When a motorcycle's trip counter is reset, a 4 mm steel shaft turns inside each number drum and must carry the drum round to zero. The shaft has one lengthwise flute 0.6 mm deep, with a flat floor 1.4 mm from the axis and a square wall in the plane of the axis. A small part fixed in the drum must drop into the flute and be pushed by that wall against 2.3 N mm. While the counter runs, the drum turns round the still shaft, and the part must slip over the flute with far less drag than that. The drum leaves 1.9 mm of length along the shaft and can have a slot reaching 7 mm from the axis. Four drums in a cluster make 80,000 a year.

The part has to be soft sideways and stiff end-on, which a thin strip does. It is a hairpin of 301 spring steel, 0.1 mm thick and 1.6 mm wide, bent from strip and sprung into the drum's slot.

The long leg lies flat on the shaft. Riding out of the flute lifts it 0.6 mm, which over 5.6 mm takes about 0.26 N. Even with a friction coefficient of 0.5 the drag is 0.26 x 0.5 x 2 = 0.26 N mm, a ninth of what the drum resists.

At reset the flute's wall meets the end of the leg. The push is 2.3 / 1.45 = 1.6 N, and a pin-ended strip of this length buckles at about 8 N.

The bend has an inner radius of 0.5 mm, five thicknesses, so that it doesn't crack. The 2 mm short leg bears on the slot's far side.

The part in CadQuery (millimetres):

```python
"""Finger. A hairpin, sprung into the trip drum. Its long leg slips over the reset shaft while counting, and is pushed end-on by the flute's wall."""

import cadquery as cq

BAND = 3.6
RESET_D = 4
FLUTE = 0.6

RATCHET_W = 1.7
FLUTE_R = RESET_D / 2 - FLUTE
ARM_GAP = 0.2
OVER_RATCHET = RATCHET_W + ARM_GAP
FINGER_T, FINGER_W, FINGER_R, FINGER_L, FINGER_TAIL = 0.1, BAND - OVER_RATCHET - 0.1, 0.5, 5.6, 2
FINGER_U = FINGER_R + FINGER_T

result = (
    cq.Workplane("XY", origin=(FLUTE_R + FINGER_U, -FINGER_L, 0))
    .moveTo(-FINGER_U, FINGER_L - 0.03)
    .lineTo(-FINGER_U, 0)
    .threePointArc((0, -FINGER_U), (FINGER_U, 0))
    .lineTo(FINGER_U, FINGER_TAIL)
    .lineTo(FINGER_R, FINGER_TAIL)
    .lineTo(FINGER_R, 0)
    .threePointArc((0, -FINGER_R), (-FINGER_R, 0))
    .lineTo(-FINGER_R, FINGER_L - 0.03)
    .close()
    .extrude(FINGER_W)
)
```
